The rider raises a motorcycle lift by treading on this part, and lowers it by lifting it from below with a toe.

- It sits across the tip of a steel lever made of 25 mm square tube. The tip is cut at a slant, giving a face 25 mm wide and about 30 mm long. Datum: the centre of that face.
- Foot force is up to 600 N and may fall at one end of the tread; no permanent set at 1.5 times this. Toe force is about 100 N.
- It must take a riding boot's sole on either side of the lever.
- Locked, the lever's tip is only just over 50 mm off the floor, so the part should take little of the toe's room.
- No edges that cut boots or shins. Mud and water must not collect.
- 2,000 a year.

Boots press on this from above and hook it from below, so both faces need to be smooth and the whole thing thin. Flat-oval tube, 35 x 15 mm with a 1.5 mm wall, has rounded long edges as bought. Its 35 mm width covers the lever's 30 mm slanted face.

At 120 mm long it leaves 47.5 mm of tread on each side of the lever. With the whole foot force at one end, the moment is 600 x 47.5 = 28.5 N·m. The tube has about 560 mm³ in that direction, so the stress is 51 MPa, or 76 MPa at 1.5 times the load. S235 is enough.

It is sawn square, and the cut ends are tumbled to take off their burrs. They stay open, so water and mud can leave. The tube is welded across the lever's tip and powder-coated with it.

The part in FreeCAD (millimetres):

```python
"""Pedal. The origin is the tube's middle, 7.5 mm out from the datum on the lever's face. The tube runs along z, and x is square to that face."""

import FreeCAD as App
import Part
from FreeCAD import Vector

PEDAL_TUBE = (15, 35, 1.5)  # flat oval
PEDAL_L = 120

w, h, wall = PEDAL_TUBE
length = PEDAL_L


def oval_bar(width, height):
    r = width / 2
    y = height / 2 - r
    z = -length / 2
    wire = Part.Wire([
        Part.LineSegment(Vector(r, -y, z), Vector(r, y, z)).toShape(),
        Part.Arc(Vector(r, y, z), Vector(0, y + r, z), Vector(-r, y, z)).toShape(),
        Part.LineSegment(Vector(-r, y, z), Vector(-r, -y, z)).toShape(),
        Part.Arc(Vector(-r, -y, z), Vector(0, -y - r, z), Vector(r, -y, z)).toShape(),
    ])
    return Part.Face(wire).extrude(Vector(0, 0, length))


bore = oval_bar(w - 2 * wall, h - 2 * wall)

result = oval_bar(w, h).cut(bore)
Part.show(result)
```
